- Rear cover over the lift drive of a robot's folding column; it keeps fingers and dust out.
- Datum: on the drive's axis, midway between the sides; x across, y back, z up.
- Fixed side plates, 14 mm thick, have their outer faces at x = ±55. They may be tapped.
- Outside them two link cheeks swing from 10 to 82° back, with inner faces at x = ±62. An 85 mm drive flange reaches out to one of them.
- A guide link 54 mm wide swings with them from a pivot at y = −42, z = 92, and reaches 42 mm behind its pivot line.
- Two cables, 8.8 and 5 mm thick, pass up behind the guide link to the space between the cheeks. At 82° they run from about y = −20, z = 56 to y = 129, z = 2.
- At 82° the underside of the link's cover runs from y = 172, z = −15 to y = 187, z = −22.
- A front cover ends at y = −24. The deck lies at z = −52, rising to about −46 at y = 196.
- 50 a year, painted to match.

Moving links shape this cover on three sides. At 50 a year I print it in PA12 and paint it; hollow form, bosses and openings come without a tool.

It is 122 mm wide, 1 mm clear of each cheek, with side walls of 2.5 mm. From a top at z = 109 the back slopes down to z = −43 at y = 196. That slope follows the folded link's cover and stays about 10 mm below it at the closest point.

A slot 58 mm wide runs through the roof as far as y = 140, so the 54 mm guide link can sink in and the cables can come out. For the guide link alone y = 68 would do. For the cables that is too short: at 82° they are still under the roof there and meet it near y = 130.

By itself the hood does not keep fingers out. With the column raised the slot is open over a width of 58 mm and a length of about 150 mm, and the guide link comes down into it with 2 mm at each side. So I close the whole slot with a gaiter of thin coated nylon cloth. It is bonded under the roof along the slot's edges, and held by hook-and-loop tape to the guide link's back, just above the pivot. The cables are led out through a slit that is laced shut round them. The cloth is slack enough to follow them: they cross the roof at about y = 7 with the column raised, and near y = 130 at 82°. Slack cloth yields, though. It stops a finger that strays in, but not one that is pressed in while the guide link comes down. That pinch is not cured, and the lead engineer must decide whether the column may fold with people in reach. Each side has an arch of 44 mm radius, open downward, that clears the drive flange by 1.5 mm and lets the hood pass over it.

Four M3 screws, two in each side, go into the plates at y = 57, z = −36 and at y = −15, z = 72. Their heads are recessed, because only 1 mm is free outside. The lower pair alone would lie on one line: only friction would keep the hood from turning about it, and 1.3° would bring the arch on to the drive flange. With the upper pair, the play in the screw holes moves the arch by 0.3 mm at most. A 0.4 mm seam parts it from the front cover. The model below shows the hood without its gaiter, which is sewn.

The part in FreeCAD (millimetres):

```python
"""Pedestal hood. The sloping back of the pedestal, between the cheeks of the lower link.
Drawn in its place on the robot: the brief's datum lies at y = 44, z = 343."""

import math
import FreeCAD as App
import Part
from FreeCAD import Vector

LIFT_Y, LIFT_Z = 44, 343  # axis of the lower lift drive


def block(x0, x1, y0, y1, z0, z1):
    """A box between these limits."""
    return Part.makeBox(x1 - x0, y1 - y0, z1 - z0, Vector(x0, y0, z0))


def rod(d, low, high, spot):
    """A cylinder along the axis of a screw, from low to high above the seat of its head."""
    point, way = spot
    return Part.makeCylinder(d / 2, high - low, point + way * low, way)


def prism(corners, low, high):
    """A solid along X through corners (y, z); a third number rounds that corner."""
    points = [Vector(low, c[0], c[1]) for c in corners]
    ends, arcs = [], []
    for i, corner in enumerate(corners):
        here = points[i]
        if len(corner) == 2:
            ends.append((here, here))
            arcs.append(None)
            continue
        radius = corner[2]
        back = (points[i - 1] - here).normalize()
        on = (points[(i + 1) % len(points)] - here).normalize()
        half = back.getAngle(on) / 2
        leg = radius / math.tan(half)
        middle = here + (back + on).normalize() * (radius / math.sin(half) - radius)
        start, end = here + back * leg, here + on * leg
        ends.append((start, end))
        arcs.append(Part.Arc(start, middle, end).toShape())
    edges = []
    for i, arc in enumerate(arcs):
        if arc:
            edges.append(arc)
        edges.append(Part.LineSegment(ends[i][1], ends[(i + 1) % len(ends)][0]).toShape())
    return Part.Face(Part.Wire(edges)).extrude(Vector(high - low, 0, 0))


WALL, SEAM = 2.5, 0.4  # of the printed covers; the gap between two halves
HOOD_SIDE = [(20, 295), (20, 452), (34, 452), (66, 412, 20), (140, 368, 40), (240, 300), (200, 297)]  # y, z: the sloping back of the pedestal
PLATE_OUT = 55
HOLE, COUNTERBORE, GRIP = 3.4, 6.2, 3  # of the M3 screws; grip is the length down to the thread
# Each spot is where a head bears, and the way out of the work
HOOD_SCREWS = [
    (Vector(side * (PLATE_OUT + GRIP), LIFT_Y + y, LIFT_Z + z), Vector(side, 0, 0))
    for side in (1, -1)
    for y, z in ((57, -36), (-15, 72))
]
PEDESTAL_SEAM_Y = 20

hood = prism(HOOD_SIDE, -61, 61)
room = prism([(10, 280), (10, 449), (33, 449), (65, 409.6, 20), (139, 365.6, 38), (235, 300.4), (235, 280)], WALL - 61, 61 - WALL)

# Pillars round the screws, from the face that they clamp out to the wall
bosses = [rod(COUNTERBORE + 3.6, -GRIP, 70, spot) for spot in HOOD_SCREWS]
hood = hood.cut(room.cut(bosses))
hood = hood.cut(block(-99, 99, 0, PEDESTAL_SEAM_Y + SEAM, 200, 500))

# The arch over the drive flange, and the slot for guide link and cables, which a cloth gaiter closes
low_left, left = Vector(-70, LIFT_Y - 44, 280), Vector(-70, LIFT_Y - 44, LIFT_Z)
low_right, right = Vector(-70, LIFT_Y + 44, 280), Vector(-70, LIFT_Y + 44, LIFT_Z)
arch = Part.Wire([
    Part.LineSegment(low_left, low_right).toShape(),
    Part.LineSegment(low_right, right).toShape(),
    Part.Arc(right, Vector(-70, LIFT_Y, LIFT_Z + 44), left).toShape(),
    Part.LineSegment(left, low_left).toShape(),
])
hood = hood.cut(Part.Face(arch).extrude(Vector(140, 0, 0)))
hood = hood.cut(block(-29, 29, 0, 184, 330, 500))

for spot in HOOD_SCREWS:
    hood = hood.cut(rod(COUNTERBORE, 0, 10, spot))
    hood = hood.cut(rod(HOLE, -GRIP - 0.01, 5, spot))

result = hood.removeSplitter()
Part.show(result)
```
